A bare circuit board is wanted for the sensor side of a chiller interface.

Datum: front left standoff axis; x right, y back, mm.

- M3 standoffs below at (0, 0), (140, 0), (0, 114), (140, 114), (28.5, 114), (58.5, 114). The four corners take posts 9.5 across, the other two take rests; all have 6 mm M3 studs that must enter the standoffs by 4 mm.
- M2.5 pillar screws at (0, 12), (140, 12), (0, 102), (140, 102); spare M3 at (70, 0).
- Sensor headers, 1 mm pins at 3.81 pitch, first row at y = 9.3: 1 x 4 centred on x = 19.4 and 89.4; 2 x 3 on x = 52.5 and 120.6. Their 2.7 mm locks sit at y = -1.2, 20.4 apart (1 x 4) or 16.6 apart (2 x 3).
- Link socket, 0.7 mm pins, 3 x 10 at 2.54, long side along y, centred on (0, 82.5).
- Rear limit y = 120.5 (screw washers).
- 0 to 50 °C; 2,000 a year.

The studs settle the thickness. Through 1.6 mm FR4 they keep 4.4 mm in the standoffs; a 2.4 mm board would leave 3.6 mm, short of the 4 mm asked.

The outline runs 5 mm beyond the corner standoffs on every side, 150 x 124 mm. A post's 4.75 mm radius then rests wholly on laminate, and the rear edge stays 1.5 mm from the washers.

Screw holes are 3.2 mm for M3 and 2.7 mm for M2.5. Lead and lock holes are 0.3 mm over their pins: 1.3 mm for the sensor headers, 1.0 mm for the link and 3.0 mm for the locks. That gives room for insertion and solder. The lock holes keep 2.3 mm of board to the front edge.

A board supplier etches, drills, plates and routes it from standard panel stock.

The part in build123d (millimetres):

```python
"""Lower board. x and y count from its front left corner, so the front left standoff axis is at (5, 5); z counts up from its underside."""

from build123d import *

SHEET = BEND_R = 1.52
DECK_Z = 17.5
BOARD_W, BOARD_D, BOARD_T = 150, 124, 1.6
INSET, PILLAR_INSET = 5, 17
M3_CLEAR, M25_CLEAR = 3.2, 2.7
NOTCH_R = 1.8
FOOT_L = 8
POST_H = 20
FOOT_Z = DECK_Z - SHEET
LOWER_Z = FOOT_Z + FOOT_L
LOWER_TOP = LOWER_Z + BOARD_T
UPPER_Z = LOWER_TOP + POST_H
TOP = UPPER_Z + BOARD_T
SIDES = (INSET, BOARD_W - INSET)
CORNERS = [(x, y) for y in (INSET, BOARD_D - INSET) for x in SIDES]
PILLARS = [(x, y) for y in (PILLAR_INSET, BOARD_D - PILLAR_INSET) for x in SIDES]
CONTACT_X = 48.5
RESTS = [(CONTACT_X + side * 15, BOARD_D - INSET) for side in (-1, 1)]
CHANNEL_PITCH = 35
CHANNELS = [BOARD_W / 2 + (k - 1.5) * CHANNEL_PITCH for k in range(4)]
TRANSISTORS = [CHANNELS[0] - 9.9, *(x - 11.4 for x in CHANNELS[1:])]
GRID = 2.54
LEAD_PLAY = 0.3
MF_PITCH = 4.2
MF_ROWS = 5.5
MF_PIN, MF_DRILL = 1.1, 1.8  # the angled header's pins are square down to their ends
VALVE_Y, MF_PIN_Y = 6.8, 1.1  # back of the angled headers, and their first row of leads behind it
DY_PITCH = 3.81
SENSOR_Y, SENSOR_PIN_Y = 12.8, 1.5  # back of the housings and first row of leads
SUPPLY_ROWS = 5.08
LOCK_D, LOCK_OUT, LOCK_Y = 2.7, 4.5, -9  # soldered board locks beyond the end pins
LINK_PIN = 0.7
LINK_Y = 87.5
FORMER_ROW = 7.5
FORMER_PITCH = 4
CHOKE_PIN_X = 7.5
CHOKE_PIN_Y = 5
SINK_WEB = 3.5
TO_BACK = 2.9
CANS = {  # diameter, height, lead pitch
    "Output capacitor": (12.5, 29.5, 5), "Bulk capacitor": (12.5, 25.5, 5), "Input capacitor": (10, 21.5, 5),
    "Rail capacitor": (8, 16, 3.5), "Small capacitor": (5, 11.5, 2), "Logic capacitor": (5, 11.5, 2)}
DISCS = {"Snubber capacitor": (9.5, 2.4), "Fuse": (11, 3.6)}  # diameter, thickness
RESISTOR_PITCH = 5


def grid(columns, pitch, rows=1, row_pitch=0, y=0):
    """Pin places in the order of their numbers, row by row from the front, or from the rear if row_pitch is negative."""
    return [((i - (columns - 1) / 2) * pitch, y + (j - (rows - 1) / 2) * row_pitch) for j in range(rows) for i in range(columns)]


LEADS = {  # diameter, places
    "Valve header": (MF_PIN, grid(3, -MF_PITCH, 2, MF_ROWS, MF_PIN_Y + MF_ROWS / 2)),  # Mini-Fit: circuit 1 is at +x
    "Serial header": (MF_PIN, grid(2, -MF_PITCH, 2, MF_ROWS)),
    "Contact header": (MF_PIN, grid(6, -MF_PITCH, 2, MF_ROWS)),
    "Supply header": (1, grid(5, DY_PITCH, 2, SUPPLY_ROWS)),
    "Probe header": (1, grid(4, DY_PITCH, y=SENSOR_PIN_Y)),
    "Sensor header": (1, grid(3, DY_PITCH, 2, DY_PITCH, SENSOR_PIN_Y + DY_PITCH / 2)),
    "Link socket": (LINK_PIN, grid(3, GRID, 10, GRID)),
    "Link header": (LINK_PIN, grid(3, GRID, 10, GRID)),
    "Transformer bobbin": (0.8, grid(2, 2 * FORMER_ROW, 4, FORMER_PITCH)),
    "Choke base": (0.7, grid(2, 2 * CHOKE_PIN_X, 2, 2 * CHOKE_PIN_Y)),
    "Module": (0.8, grid(3, -4, y=-10.5)),
    "Controller": (0.5, grid(9, GRID)),
    "Resistor": (0.7, [(0, 0), (-RESISTOR_PITCH, 0)]),
    "Sink pin": (1.5, [(0, 0)]),
    "Transistor": (0.8, grid(1, 0, 3, -GRID)),  # TO-220: with the back toward +x, pin 1 is at +y
    "Switch FET": (0.8, grid(1, 0, 3, -GRID)),
    "Rectifier": (0.8, grid(1, 0, 2, -2 * GRID)),
    **{name: (0.5, grid(1, 0, 2, pitch)) for name, (_, _, pitch) in CANS.items()},
    **{name: (0.6, grid(2, 5)) for name in DISCS}}
DRILLS = {**{name: d + LEAD_PLAY for name, (d, _) in LEADS.items()}, "Valve header": MF_DRILL}
LOCKS = {name: grid(2, (columns - 1) * DY_PITCH + 2 * LOCK_OUT, y=y)
         for name, columns, y in (("Supply header", 5, 0), ("Probe header", 4, LOCK_Y), ("Sensor header", 3, LOCK_Y))}
SINK_X, SINK_Y = 90, 73  # the face that takes the switch
SINK_PINS = [(-SINK_WEB / 2, y) for y in (-5, 5)]  # solder pins
LINK_AT = (INSET, LINK_Y, 0)
UPPER = {  # x, y and angle of each leaded part
    "Valve header": [(x, VALVE_Y, 0) for x in CHANNELS],
    "Serial header": [(23.5, 116, 0)], "Contact header": [(CONTACT_X, 116, 0)], "Supply header": [(121.5, 116.2, 0)],
    "Link header": [LINK_AT],
    "Transistor": [(x, y, 0) for x in TRANSISTORS for y in (13.7, 25.2)],
    "Resistor": [(8.5, 11.5, 0), (8, 26.5, 0), (38.2, 9.5, 0), (38.2, 13.8, 0), (70, 11.5, 0), (74, 19.5, -90), (106.2, 9.5, 0), (106.2, 13.8, 0)],
    "Transformer bobbin": [(67.6, 67, 0)], "Choke base": [(133, 87.5, 0)], "Module": [(131.5, 59, 0)],
    "Controller": [(88.3, 52, 0)], "Switch FET": [(SINK_X + TO_BACK, SINK_Y, 180)], "Rectifier": [(51.3, 69.5, 0)],
    "Sink pin": [(SINK_X + x, SINK_Y + y, 0) for x, y in SINK_PINS],
    "Output capacitor": [(42.8, 70.5, 0)], "Bulk capacitor": [(101.8, 84, 0), (115, 80.5, 0)],
    "Input capacitor": [(112, 67, 90)], "Rail capacitor": [(112.3, 50.5, 90)],
    "Small capacitor": [(57.5, 46.5, 0), (83.2, 60.5, 90)], "Logic capacitor": [(83.6, 94.5, 0)],
    "Snubber capacitor": [(98.7, 69, 90)], "Fuse": [(118.5, 102, 0)]}
LOWER = {
    "Probe header": [(x + DY_PITCH / 2, SENSOR_Y, 0) for x in CHANNELS[::2]],
    "Sensor header": [(CHANNELS[1], SENSOR_Y, 0), (CHANNELS[3] - DY_PITCH / 2, SENSOR_Y, 0)],
    "Link socket": [LINK_AT]}
STACK_HOLES = [(M3_CLEAR, CORNERS), (M25_CLEAR, PILLARS)]
LOWER_HOLES = [*STACK_HOLES, (M3_CLEAR, [(BOARD_W / 2, INSET), *RESTS])]


def board_outline(scallops):
    with BuildSketch() as outline:
        Rectangle(BOARD_W, BOARD_D, align=Align.MIN)
        for place in scallops:
            with Locations(place):
                Circle(NOTCH_R, mode=Mode.SUBTRACT)
    return outline.sketch


def seats(name, z=None):
    """Where the copies of a leaded part stand."""
    face = TOP if name in UPPER else LOWER_TOP
    return [Location((x, y, face if z is None else z), angle) for x, y, angle in {**UPPER, **LOWER}[name]]


holes = LOWER_HOLES
parts = LOWER
scallops = ()

with BuildPart() as board:
    with BuildSketch():
        add(board_outline(scallops))
        for d, places in holes:
            with Locations(places):
                Circle(d / 2, mode=Mode.SUBTRACT)
        for name in parts:
            with Locations(seats(name, 0)), Locations(LEADS[name][1]):
                Circle(DRILLS[name] / 2, mode=Mode.SUBTRACT)
            if name in LOCKS:
                with Locations(seats(name, 0)), Locations(LOCKS[name]):
                    Circle((LOCK_D + LEAD_PLAY) / 2, mode=Mode.SUBTRACT)
    extrude(amount=BOARD_T)

result = board.part
```
